When the angler lets go, this spring reopens a pistol-grip hook remover. It works between trigger and handle. The datum is the trigger's pivot, at rest.

The trigger is a channel, 4.6 mm wide inside, that swings 27.8 degrees back toward the handle, and 5 more under a hard squeeze. It offers a 3 mm cross rivet, 0.6 mm behind and 22 mm below the datum, and the inside of its front wall, which a wire can reach about 8 mm ahead and 51 mm below. The handle is a channel, 8 mm wide inside, with a half-round back. A wire can bear on that back about 61 mm behind and 51 mm below.

At the fingers, 65 mm below the datum, we want about 3 N at rest and no more than 8 N when shut. The spring must not creep out of the wedge between trigger and handle. It runs dry, in salt water. 200,000 a year.

A torsion spring fits the wedge and needs no arbor if the channels hold it sideways. I use hard 301 stainless wire, 1.4 mm, coiled and bent on a wire former, then stress-relieved and passivated.

The coil is formed to a mean diameter of 17.2 mm and 2.17 turns, which gives about 5.4 N·mm per degree. Wound 25 degrees at rest, it holds 136 N·mm. Its foot bears 55 mm from the coil's centre but 74 mm from the trigger's pivot, so this makes about 3 N at the fingers. Shut, at 53 degrees, it holds about 287 N·mm. That is 1,065 MPa, 59% of the 1,800 MPa I expect of the wire. The extra 5 degrees take it past 60%, which I accept for short peaks. The effort when shut, estimated at 5 N, is to be tested.

The front leg hooks round the far side of the cross rivet, so the spring can't creep out, then runs down inside the trigger. The rear leg ends in a 4 mm foot, bent 40 degrees, that slides on the handle's back. Small bends have a 2.1 mm inside radius, 1.5 wires.

The model shows the free spring. Formed to its fitted shape, it would give no force at rest, where we want 3 N. So the legs are formed about 37 degrees further apart than they stand at rest: 25 for the coil and 12 for the bending of the legs themselves. Winding also tightens the coil, to a mean diameter of about 16.7 mm at rest.

The model, in CadQuery:

```python
"""Spring in its free shape, placed by its hook in the trigger; fitting it closes the legs by 37 degrees.
The rear leg slides on its foot inside the handle. The front leg bears inside the trigger, and rides
out of its hook when a hard squeeze brings the coil against the handle's back."""

from math import asin, atan2, cos, degrees, dist, radians, sin
import cadquery as cq

cross_rivet = (0.6, -22)
rivet_d = 3
lead_in = 0.2
wire, coil_pitch = 1.4, 1.5
coil_centre, coil_radius, coil_turns = (15.2, -14.4), 8.6, 2  # free; winding tightens it
coil_y = 1.4  # where the front leg leaves it
wire_radius = 2.8  # of the small bends
hook_wrap, hook_length, hook_load_angle = 75, 7, -22  # the front leg hooks round the front of its rivet, and pulls on it at that last angle
front_leg, front_angle = 25, 247
rear_leg, rear_angle, foot, foot_angle = 58.5, -47 + 37, 4, 40  # -47 at rest; opened by 25 for the coil and 12 for the legs' own bending


def polar(centre, radius, angle):
    return centre[0] + radius * cos(radians(angle)), centre[1] + radius * sin(radians(angle))


def heading(a, b):
    return degrees(atan2(b[1] - a[1], b[0] - a[0]))


def at(point, y=0):
    return cq.Vector(point[0], y, point[1])


hook_centre = polar(cross_rivet, wire_radius - (wire + rivet_d) / 2, hook_load_angle)
coil_end = 90 + heading(hook_centre, coil_centre) + degrees(asin((coil_radius - wire_radius) / dist(hook_centre, coil_centre)))
coil_wrap = 360 * coil_turns + coil_end - (rear_angle + 90)
coil_length = coil_pitch * coil_wrap / 360
hook = polar(hook_centre, wire_radius / cos(radians(hook_wrap / 2)), coil_end + hook_wrap / 2)
knee = polar(hook, hook_length, coil_end + 90 + hook_wrap)
front_path = [at(point, coil_y) for point in (hook, knee, polar(knee, front_leg, front_angle))]
coil_start = polar(coil_centre, coil_radius, rear_angle + 90)
ankle = polar(coil_start, rear_leg, rear_angle)
rear_path = [at(point, coil_y - coil_length) for point in (polar(ankle, foot, rear_angle - foot_angle), ankle)]

frame = cq.Plane(
    origin=at(coil_centre, coil_y - coil_length),
    xDir=at(polar((0, 0), 1, rear_angle + 90)),
    normal=(0, 1, 0),
)
coil = cq.Wire.makeHelix(coil_pitch, coil_length, coil_radius, lefthand=True).moved(cq.Location(frame)).Edges()[0]
rear = cq.Wire.makePolygon([*rear_path, coil.startPoint()]).fillet(wire_radius)
front = cq.Wire.makePolygon([coil.endPoint(), *front_path]).fillet(wire_radius)
path = cq.Wire.assembleEdges([*rear.Edges(), coil, *front.Edges()])

spring = (
    cq.Workplane(cq.Plane(origin=rear_path[0], normal=rear_path[1] - rear_path[0]))
    .circle(wire / 2)
    .sweep(path, transition="transformed")
)
spring = spring.faces("%PLANE").edges().chamfer(lead_in)

result = spring
```
